A transformer's high-voltage secondary, 19.5 mm long and 13 mm thick, is wound from fine copper wire on this part, and both are then cast in epoxy under vacuum, with 3 mm of epoxy beyond each end of the winding. The part slides over an earthed, laminated steel leg of 40 x 26 mm, into a space 25.75 mm long between the magnetic shunts and the core's back. It must insulate the winding from the leg for 5.7 kV, at temperatures up to the 125 °C at which a thermal fuse cuts the supply; yearly need: 500.

The former has to support the wire and be the solid insulation between winding and steel. It is a plain rectangular tube of epoxy glass cloth, wound on a mandrel and cured. The casting epoxy bonds to it, which leaves no air gap between tube and wire where discharges could start.

The wall is 3 mm, so 5.7 kV gives 5.7 / 3 = 1.9 kV/mm. The bore of 40.5 x 26.5 mm leaves 0.25 mm on each side of the leg, enough to slide over the stacked sheets.

At 25.5 mm long, the tube extends 3 mm past the winding at both ends, as far as the epoxy does, and keeps 0.25 mm of play in its space. It has no flanges, since the epoxy forms the end walls.

The outer corners have a 3.5 mm radius, concentric with 0.5 mm inside. The wall therefore stays 3 mm thick round the corner, and the fine wire is not bent over a sharp edge.

The model, in build123d:

```python
"""Secondary former."""

from build123d import *

CORE_LEG = 40
CORE_STACK = 26
COIL_PLAY = 0.5
EYE_W, EYE_H, EYE_R = CORE_LEG + COIL_PLAY, CORE_STACK + COIL_PLAY, 0.5
CAST_L, CAST_WALL = 25.5, 3


def round_leg(build):
    """The outline of what lies build thick round the coils' eye."""
    with BuildSketch() as outline:
        RectangleRounded(EYE_W + 2 * build, EYE_H + 2 * build, EYE_R + build)
    return outline.sketch


below = 0
build = CAST_WALL
length = CAST_L

with BuildPart() as piece:
    with BuildSketch():
        add(round_leg(below + build))
        add(round_leg(below), mode=Mode.SUBTRACT)
    extrude(amount=length / 2, both=True)

result = piece.part
```
